On a robot that takes mouth swabs, a small servo spins the swab. Between servo and swab holder goes this part. It guides the holder as it yields 16 mm toward the servo, and keeps it on against any pull. Gloved fingers must be able to release it without loading the wrist.

Distances are from the horn's face, in mm.
- Horn: 12.4 across, 4 mm centre bore, two M2 threads 9 apart.
- Holder: a sleeve, 15 x 9 outside, open at 23 and closed at 56. Its passage is 6.1 x 5.1. Along the middle of both narrow sides, as far as 46.3, it widens to 11.5 overall, 4.3 wide, and from 26 onward to 13.1.
- Return spring: 3 across, 28 long as fitted, 0.8 to 2.4 N, pressing on the passage's closed end.
- Magnetic switch: 4.1 x 1.5 x 3, centred at 25.7, close under the holder's broad side, with its lead running back to the horn.

Ten a year.

Guide, latch, spring seat and switch bed must fit inside a sleeve 15 mm wide, so they are one piece of sintered PA12, which is tough enough for snap tongues.

A stem of 5.8 x 4.8 mm slides in the passage with 0.15 mm a side. Sintering can add about 0.3 mm to its width, which is all of that play, and a jammed holder wouldn't yield. The holder is changed for each patient, so each foot is tried in all the holders it will take, either way up, and dressed until every one slides freely over the whole 16 mm. It ends at 40 mm, so the sleeve's closed end stops on it after exactly 16 mm. A 12 mm deep pocket in its tip holds the spring. Below the pocket a bed takes the switch, with a channel for its lead.

Two tongues stand beside the stem. Their square barbs catch the sleeve's step at 26 mm by 0.65 mm, and no pull cams them off. Pinched, they bend inward, and the spring pushes the holder off. Fingers press below the sleeve's mouth, about 15 mm above the disc, so the strain at release is about 3 x 2.1 x 0.65 / (15 x (3 x 23.5 - 15)) = 0.5 %, which PA12 bears many times.

The base is a 14.4 mm disc with a centring pilot. Its two M2 screws sit beside the stem's broad faces, where the tongues don't block the driver.

The model, in build123d:

```python
"""Swab foot. On the spin servo's horn: the stem on which the holder slides, with the spring's pocket and the switch's bed. The square barbs of two tongues
keep the holder on against any pull; pinched, they let go, and the spring pushes it off, so that a change puts no load on the wrist."""

from collections import namedtuple
from math import acos, cos, radians, sin, tan
from build123d import *

LEFT, RIGHT, BACK, FRONT, UP, DOWN = (Vector(v) for v in ((1, 0, 0), (-1, 0, 0), (0, 1, 0), (0, -1, 0), (0, 0, 1), (0, 0, -1)))
SIDES = (1, -1)
CUT = Mode.SUBTRACT
PLAY = 0.3  # chamfer round the stem's tip
LEAD_IN = 0.4
CLEAR = {2: 2.4, 2.2: 2.6, 2.5: 2.9, 2.9: 3.3, 3: 3.4, 3.5: 4, 4: 4.5, 4.2: 4.8, 5: 5.5, 6: 6.6, 8: 9}
Servo = namedtuple("Servo", "length width height offset ears drop ear_t holes screw screw_l stand horn_d horn_t spline circle bolt grip")
MICRO = Servo(23, 12, 24, 6, 32.5, 6, 2, (28, 0), 2.2, 6.5, 5, 12.4, 3.5, 4, 9, 2, 2.5)
MICRO_DISC = 14.4
GIVE = 16
STEM = (5.8, 4.8)
STEM_END = 40
TONGUE_X, TONGUE_ROOT, TONGUE_W, TONGUE_END, BARB, BARB_Z = (4.2, 5.6), 3.5, 4, 30, 0.8, 26
GIVE_SPRING_D = 3
GIVE_SPRING_L = 28
HALL = (4.1, 1.5, 3)
HALL_Z = 25.7


def frame(origin, z=UP, x=None):
    return Location(Plane(origin, z_dir=z) if x is None else Plane(origin, x_dir=x, z_dir=z))


WORLD = Location()


def outline(corners):
    """A face through corners (u, v) or (u, v, radius)."""
    at = [Vector(c[0], c[1]) for c in corners]
    ends, arcs = [], []
    for k, corner in enumerate(corners):
        r = corner[2] if len(corner) > 2 else 0
        a, b = ((at[i % len(at)] - at[k]).normalized() for i in (k - 1, k + 1))
        half = acos(a.dot(b)) / 2
        ends.append((at[k] + a * (r / tan(half)), at[k] + b * (r / tan(half))))
        arcs.append(r and Edge.make_three_point_arc(ends[k][0], at[k] + (a + b).normalized() * (r / sin(half) - r), ends[k][1]))
    edges = []
    for k, arc in enumerate(arcs):
        start, end = ends[k][1], ends[(k + 1) % len(at)][0]
        edges += [arc] * bool(arc) + ([Edge.make_line(start, end)] if (end - start).length > 1e-6 else [])
    face = Face(Wire(edges))
    return face if face.normal_at().Z > 0 else -face


def rounded(u, v, r=0):
    return [(u[0], v[0], r), (u[1], v[0], r), (u[1], v[1], r), (u[0], v[1], r)]


def both(size):
    return -size / 2, size / 2


def circle_of(d, angles):
    return [(d / 2 * cos(radians(a)), d / 2 * sin(radians(a))) for a in angles]


def prism(axis, corners, span, mode=Mode.ADD):
    """An outline extruded along x (corners as y, z), y (x, z) or z (x, y) over a span."""
    low, high = sorted(span)
    plane = {"x": Plane.YZ.offset(low), "y": Plane.XZ.offset(-high), "z": Plane.XY.offset(low)}[axis]
    add(extrude(plane * outline(corners), high - low, dir=plane.z_dir, mode=Mode.PRIVATE), mode=mode)


def block(x, y, z, r=0, mode=Mode.ADD):
    prism("z", rounded(x, y, r), z, mode)


def turned(corners, mode=Mode.ADD):
    """An outline (radius, z) revolved about z."""
    add(revolve(Plane.XZ * outline(corners), Axis.Z, mode=Mode.PRIVATE), mode=mode)


def peg(start, along, d, length, lead=0, mode=Mode.ADD):
    """A round boss, with a lead-in at its far end."""
    with Locations(frame(start, along)):
        if lead:
            turned([(0, 0), (d / 2, 0), (d / 2, length - lead), (d / 2 - lead, length), (0, length)], mode)
        else:
            Cylinder(d / 2, length, align=(Align.CENTER, Align.CENTER, Align.MIN), mode=mode)


def bores(starts, along, d, depth, lead=0):
    """Holes from their mouths, with a lead-in."""
    with Locations(*[frame(start, along) for start in starts]):
        if lead:
            turned([(0, 0), (d / 2 + lead, 0), (d / 2, lead), (d / 2, depth), (0, depth)], CUT)
        else:
            Cylinder(d / 2, depth, align=(Align.CENTER, Align.CENTER, Align.MIN), mode=CUT)


def level(spots, z):
    return [(x, y, z) for x, y in spots]


def screw_seats(heads, along, d, grip, sink=0):
    """Clearance holes from where the heads bear, and counterbores behind them."""
    bores(heads, along, CLEAR[d], grip)
    if sink:
        bores(heads, -Vector(along), 1.9 * d + 0.7, sink)


def horn_holes(servo, circle=None):
    return circle_of(circle or servo.circle, (90, 270) if servo is MICRO else (0, 90, 180, 270) if circle else (45, 135, 225, 315))


def horn_seat(servo, place, sink=0, circle=None, pilot=False):
    """Screw holes for a piece that sits on a servo's horn, and the pilot that centres it."""
    with Locations(place):
        screw_seats(level(horn_holes(servo, circle), servo.grip), DOWN, servo.bolt, servo.grip, sink)
        if pilot:
            peg((0, 0, 0), DOWN, servo.spline - 0.2, 1.5, LEAD_IN)


GIVE_SEAT = STEM_END + GIVE - GIVE_SPRING_L

(wide, thick), (inner, outer) = STEM, TONGUE_X
with BuildPart() as part:
    Cylinder(MICRO_DISC / 2, MICRO.grip, align=(Align.CENTER, Align.CENTER, Align.MIN))
    block(both(wide), both(thick), (0, STEM_END))
    chamfer(part.edges().group_by(Axis.Z)[-1], PLAY)
    for s in SIDES:
        prism("y", [(s * x, z) for x, z in ((TONGUE_ROOT, 1), (outer, 1), (outer, BARB_Z), (outer + BARB, BARB_Z), (outer + BARB, BARB_Z + 1),
                                            (outer - 0.4, TONGUE_END), (inner, TONGUE_END))], both(TONGUE_W))
    bores([(0, 0, STEM_END)], DOWN, GIVE_SPRING_D + 0.2, STEM_END - GIVE_SEAT)
    block(both(HALL[0] + 0.1), (thick / 2 - HALL[1] - 0.1, thick), (HALL_Z - HALL[2] / 2 - 0.1, HALL_Z + HALL[2] / 2 + 0.1), mode=CUT)
    block(both(3.4), (thick / 2 - HALL[1] - 0.1, thick), (5, HALL_Z), mode=CUT)  # its leads
    horn_seat(MICRO, WORLD, pilot=True)

result = part.part
```
